A robot remembers its joint positions from two small cells on a circuit board in its base. Every few years a fitter changes them, so the board should come out with the cover that closes its opening. We need 400 of these covers a year.

Datum is the middle of the opening in the 4 mm connector plate. The opening is 54 mm wide and 102 mm high, with M4 threads in the plate at (±29, ±56). A flat rubber gasket, 1 mm thick, lies round it. The board is 48 x 96 mm, weighs well under 100 g with its cells, and has M3 screw holes at (±19, ±43). It must hang 10 mm behind the cover's outer face, on bought press-in standoffs with a 4.2 mm shank and a thread right through them.

On one side a socket's flange begins 36.5 mm from the middle. On the other a locking lever does. Coolant mist reaches the outside.

Board and cover have to leave together, so the lid carries the board. It is a flat plate of 2 mm mild steel, laser-cut and painted. A folded rim would stiffen it, but two more screws do that for less.

It measures 70 x 124 mm. That covers the opening by 8 mm at the sides and 11 mm at top and bottom, enough for the gasket, and leaves 1.5 mm to the socket's flange and to the lever. Four 4.5 mm holes match the plate's M4 threads. They sit beyond the opening's corners and press the gasket there, but it lifts first midway along the sides, and there these four screws alone wouldn't keep mist out. Squeezed by 0.2 mm, the rubber pushes back with about 1 MPa, or 8 N per mm of a long side. Over the 112 mm between screws that would bow half the lid's width, 35 x 2 mm, by 5 x 8 x 112⁴ / (384 x 210,000 x 23.3) = 3.3 mm, so the squeeze would be lost.

So the lid has two more 4.5 mm holes at (±31, 0), in the middle of the gasket's 8 mm sides. The gasket's designer is asked for 4.5 mm holes to match, and the plate's designer for M4 threads there. Over 56 mm the bow is 8 x 56⁴ / (185 x 210,000 x 23.3) = 0.09 mm, and the gasket stays pressed.

Four inner holes take the standoffs. They are reamed to 4.2 mm after the laser, because a press fit needs a truer hole than the cut edge gives. As the standoffs are open at both ends, mist could creep in along their threads, so each outer mouth is filled with sealant once the board is screwed on. The board then passes the opening with 3 mm to spare on every side, and a fitter can change the cells in the open, with the cabinet on so that the encoders keep their positions, and its emergency stop pressed so that the arm can't move.

The model, in build123d:

```python
"""Battery lid."""

import math
from typing import NamedTuple
from build123d import *

STOCK = 3
PITCH = {3: 0.5, 4: 0.7, 5: 0.8, 6: 1, 8: 1.25, 10: 1.5, 12: 1.75, 16: 2, 20: 2.5}
CLEAR = {3: 3.4, 4: 4.5, 5: 5.5, 6: 6.6, 8: 9, 10: 11, 12: 13.5, 16: 17.5}
DRILL_POINT = 118


def up(z, x=0, y=0):
    return Plane((x, y, z), (1, 0, 0), (0, 0, 1))


def corners(u, v, centre=(0, 0)):
    return [(centre[0] + a * u, centre[1] + b * v) for a, b in ((1, 1), (-1, 1), (-1, -1), (1, -1))]


def outline(*points):
    """A closed sketch through corners (u, v), or (u, v, radius) where they are rounded."""
    area = sum(a[0] * b[1] - b[0] * a[1] for a, b in zip(points, points[1:] + points[:1]))
    with BuildSketch() as sketch:
        Polygon(*[p[:2] for p in points][::1 if area > 0 else -1], align=None)
        for p in points:
            if len(p) > 2:
                fillet(sketch.vertices().sort_by_distance((*p[:2], 0))[0], p[2])
    return sketch.sketch


def oblong(width, height, radius=0, centre=(0, 0), angle=0):
    with BuildSketch() as sketch, Locations(centre):
        RectangleRounded(width, height, radius, angle) if radius else Rectangle(width, height, angle)
    return sketch.sketch


def raised(plane, sketch, height, draft=0, mode=Mode.ADD):
    """Extrudes a sketch from a plane, along its normal or (a negative height) against it."""
    for face in sketch.faces():
        face = face if face.normal_at().Z * height > 0 else -face
        extrude(plane.location * face, abs(height), taper=draft, mode=mode)


def turned(plane, profile, mode=Mode.ADD):
    """Revolves a profile of (radius, height) corners, or a sketch, about the plane's normal."""
    sketch = profile if isinstance(profile, Sketch) else outline(*profile)
    revolve(Plane(plane.origin, plane.x_dir, -plane.y_dir).location * sketch, Axis(plane.origin, plane.z_dir), mode=mode)


class Holes(NamedTuple):
    """A pattern of drilled holes on a plane; tapped to thread_depth, reamed, or counterbored to sink_depth. A drafted face may stand proud of the plane."""
    plane: Plane
    at: list
    d: float
    depth: float
    thread: int = 0
    thread_depth: float = 0
    sink: float = 0
    sink_depth: float = 0
    ream: bool = False
    proud: float = 0

    def places(self, lift=0.0):
        return [self.plane.location * Pos(u, v, lift) for u, v in self.at]

    def cutters(self):
        r = self.d / 2
        if self.thread:
            mouth = [(0, self.proud), (self.thread / 2, self.proud), (self.thread / 2, -self.thread_depth), (r, -self.thread_depth)]
        elif self.sink:
            mouth = [(0, STOCK), (self.sink / 2, STOCK), (self.sink / 2, -self.sink_depth), (r, -self.sink_depth)]
        else:
            mouth = [(0, 0), (r, 0)]
        with BuildPart() as drill:
            turned(Plane.XY, [*mouth, (r, -self.depth), (0, -self.depth - r / math.tan(math.radians(DRILL_POINT / 2)))])
        return [place * drill.part for place in self.places()]

    def threads(self):
        return [{"male": False, "d": self.thread, "pitch": PITCH[self.thread], "from": list(a.position), "to": list(b.position)} for a, b in zip(self.places(), self.places(-self.thread_depth))]


def reamed(plane, at, d, depth):
    return Holes(plane, at, d, depth, ream=True)


def machine(*features):
    add([cutter for feature in features for cutter in feature.cutters()], mode=Mode.SUBTRACT)


def holed(sketch, *patterns):
    """A blank with patterns of (diameter, places) cut out of it."""
    with BuildSketch() as blank:
        add(sketch)
        for d, at in patterns:
            with Locations(*at):
                Circle(d / 2, mode=Mode.SUBTRACT)
    return blank.sketch


def make_flat(sketch, thickness, *holes):
    with BuildPart() as part:
        raised(Plane.XY, sketch, thickness)
        if holes:
            machine(*holes)
    return part.part


LID_SIZE = (70, 124)
LID_T = 2
LID_BOLTS = corners(29, 56) + [(31, 0), (-31, 0)]  # the middle two keep the long sides on the gasket
BOARD_BOLTS = corners(19, 43)
STANDOFF_HOLES = reamed(up(LID_T), BOARD_BOLTS, 4.2, LID_T + 2)  # the standoffs' outer mouths are filled with sealant


def battery_lid_blank():
    return holed(oblong(*LID_SIZE, 4), (CLEAR[4], LID_BOLTS))


result = make_flat(battery_lid_blank(), LID_T, STANDOFF_HOLES)
```
